The arm's spring balancer pulls on a chromed rod of 44.92 mm, and this piece alone guides the rod where it leaves the barrel.

Zero is the outer face of the barrel's cover, a boss 104 mm across. The cover is bored 60 mm for 66 mm inward and has four M6 threads on a 76 mm circle. Further in there is free room 110 mm across. Outside, the eye on the rod's end comes to within 27 mm of zero.

The rod slides 201 mm at up to 0.42 m/s. The side load is at most the balancer's own weight, 1.1 kN. A 45 × 55 × 7 wiper must keep grinding dust out, and the running face must be greased from outside through an M10×1 nipple. Make it for 4,000 arms a year.

Since nothing else keeps the rod straight, length matters most. The bore is 45 mm over 98 mm, more than twice its diameter, and the barrel reaches 96 mm inward, 30 beyond the cover. The mean pressure is only 1,100 ÷ (45 × 98) = 0.25 MPa. Phosphor bronze runs well on chrome at that load and survives a missed greasing.

The play on the rod is 0.08 mm. Outside, a flange 89 mm across and 16 thick takes the four screws and has room for the nipple's thread in its edge. That hole opens into a groove 48 mm across round the rod, just behind the wiper, so fresh grease also backs the wiper's lip.

The nose ends at 24 mm, 3 short of the rod's eye.

All of it is round except five holes, so it is turned and bored from cored bar, which saves drilling out the middle.

CAD program (CadQuery, mm):

```python
"""Guide bush."""

import cadquery as cq

LEAD = 0.5
SLIP = 0.04
BUSH_D = 60
BUSH_FLANGE = 16
BUSH_CIRCLE = 76
BUSH_RIM, BUSH_NOSE = 89, 24
WIPER_OUTSIDE, WIPER_WIDTH = 55, 7
ROD_D = 45
BUSH_END = -96
NOSE_D = 63
CLEARANCE = 6.6
GREASE_TAP, GREASE_DRILL = 10, 9
GREASE_THREAD, GREASE_DEPTH = 9, 22

body_r = (BUSH_D - SLIP) / 2
rim_r = BUSH_RIM / 2
nose_r = NOSE_D / 2
wiper_r = WIPER_OUTSIDE / 2
relief_r = (ROD_D + 3) / 2
rod_r = ROD_D / 2
wiper_seat = BUSH_NOSE - WIPER_WIDTH

# The closed (radius, z) section, its square outer corners chamfered.
section = [
    (body_r - LEAD, BUSH_END),
    (body_r, BUSH_END + LEAD),
    (body_r, 0),
    (rim_r - LEAD, 0),
    (rim_r, LEAD),
    (rim_r, BUSH_FLANGE - LEAD),
    (rim_r - LEAD, BUSH_FLANGE),
    (nose_r, BUSH_FLANGE),
    (nose_r, BUSH_NOSE - LEAD),
    (nose_r - LEAD, BUSH_NOSE),
    (wiper_r + LEAD, BUSH_NOSE),
    (wiper_r, BUSH_NOSE - LEAD),
    (wiper_r, wiper_seat),
    (relief_r + LEAD, wiper_seat),
    (relief_r, wiper_seat - LEAD),
    (relief_r, 2),
    (rod_r, 2),
    (rod_r, BUSH_END + LEAD),
    (rod_r + LEAD, BUSH_END),
]
bush = cq.Workplane("XZ").polyline(section).close().revolve(360, (0, 0, 0), (0, 1, 0))

flange_holes = (
    cq.Workplane("XY")
    .polarArray(BUSH_CIRCLE / 2, 45, 360, 4)
    .circle(CLEARANCE / 2)
    .extrude(BUSH_FLANGE)
)

# threads are plain, at their major diameter
grease_plane = cq.Workplane("XZ", origin=(0, BUSH_RIM / 2, BUSH_FLANGE / 2))
grease_drill = grease_plane.circle(GREASE_DRILL / 2).extrude(GREASE_DEPTH)
grease_thread = (
    cq.Workplane("XZ", origin=(0, BUSH_RIM / 2, BUSH_FLANGE / 2))
    .circle(GREASE_TAP / 2)
    .extrude(GREASE_THREAD)
)

result = bush.cut(flange_holes).cut(grease_drill).cut(grease_thread)
```
